This one is the floor under a drone's battery; 300 a year. The pack is 132 x 84 mm, weighs 4.4 kg, and in a hard landing presses down with twice its weight, 86 N.

Use the centre of the floor's underside as datum, x across. Two upright side plates hold the floor; their inner faces are 134 mm apart, they are 80 mm wide in y and they end at z -17. Each has M4 holes at y ±28, z -10. The pack rests on two foam strips, each 110 mm long in x and 8 mm wide, at y ±34. A height radar, 70 x 50 mm, hangs underneath, with M3 threads in its top at x ±20, y ±12; it must look straight down.

Spray and rinse water get in from all sides and mustn't collect under the pack. Keep it light.

I make it a shallow channel of 1.5 mm 5052-H32 sheet, laser-cut with two bends. The flat top carries pack and radar. Flanges folded down 17 mm meet the side plates face to face and take the M4 bolts, so nothing stands up beside the pack.

Nine slots of 30 x 10 mm save about 10 g and drain the top, except the middle one, which the radar covers and which can hold a few drops. They stop 1 mm short of the foam strips, which keep a whole surface to stick to, and the radar's four 3.4 mm holes sit between them.

The weakest section is across the middle, where three slots leave 50 mm of width. The 86 N, spread over 110 mm of a span of about 133 mm, gives 1.7 N m there. With a section modulus of 50 x 1.5² / 6 = 19 mm³ the stress is 90 MPa, about half of the sheet's yield. This alloy also bends tightly without cracking.

The model, in OpenSCAD:

```openscad
// Cradle floor. The underside of its flat top, z 0 in the brief, lies at z = CRADLE_Z here.

$fn = 96;
eps = 0.01;

// clearance holes
CLEAR_3 = 3.4;
CLEAR_4 = 4.5;

RADAR_SCREWS = [for (x = [20, -20], y = [12, -12]) [x, y]];
CRADLE_T = 1.5;
CRADLE_Z = 312;
CRADLE_HALF = 68.5;
CRADLE_L = 80;
CRADLE_SKIRT = 17;

CRADLE_SLOT = [30, 10];
CRADLE_SLOTS = [for (x = [-40, 0, 40], y = [-24, 0, 24]) [x, y]];
CRADLE_BOLTS = [for (y = [28, -28]) [y, CRADLE_Z - 10]];

// A round hole along x, through both skirts.
module cross_hole(at, d, reach) {
    translate(at)
        rotate([0, 90, 0])
            cylinder(d = d, h = 2 * reach, center = true);
}

module slot_overall(size) {
    hull()
        for (side = [-1, 1])
            translate([side * (size[0] - size[1]) / 2, 0])
                circle(d = size[1]);
}

// An upright outline with its two top corners rounded.
module arch(half, bottom, top, radius) {
    hull() {
        for (side = [-1, 1])
            translate([side * (half - radius), top - radius])
                circle(r = radius);
        translate([-half, bottom])
            square([2 * half, top - radius - bottom]);
    }
}

// The section of the bent sheet; its inner bend radius is CRADLE_T.
module cradle_floor_section() {
    outer = CRADLE_HALF - CRADLE_T;
    bottom = CRADLE_Z - CRADLE_SKIRT;
    difference() {
        arch(outer, bottom, CRADLE_Z + CRADLE_T, 2 * CRADLE_T);
        arch(outer - CRADLE_T, bottom - 1, CRADLE_Z, CRADLE_T);
    }
}

difference() {
    rotate([90, 0, 0])
        linear_extrude(height = CRADLE_L, center = true)
            cradle_floor_section();

    translate([0, 0, CRADLE_Z - eps])
        linear_extrude(height = CRADLE_T + 2 * eps) {
            for (p = CRADLE_SLOTS)
                translate(p) slot_overall(CRADLE_SLOT);
            for (p = RADAR_SCREWS)
                translate(p) circle(d = CLEAR_3);
        }

    for (b = CRADLE_BOLTS)
        cross_hole([0, b[0], b[1]], CLEAR_4, CRADLE_HALF);
}
```
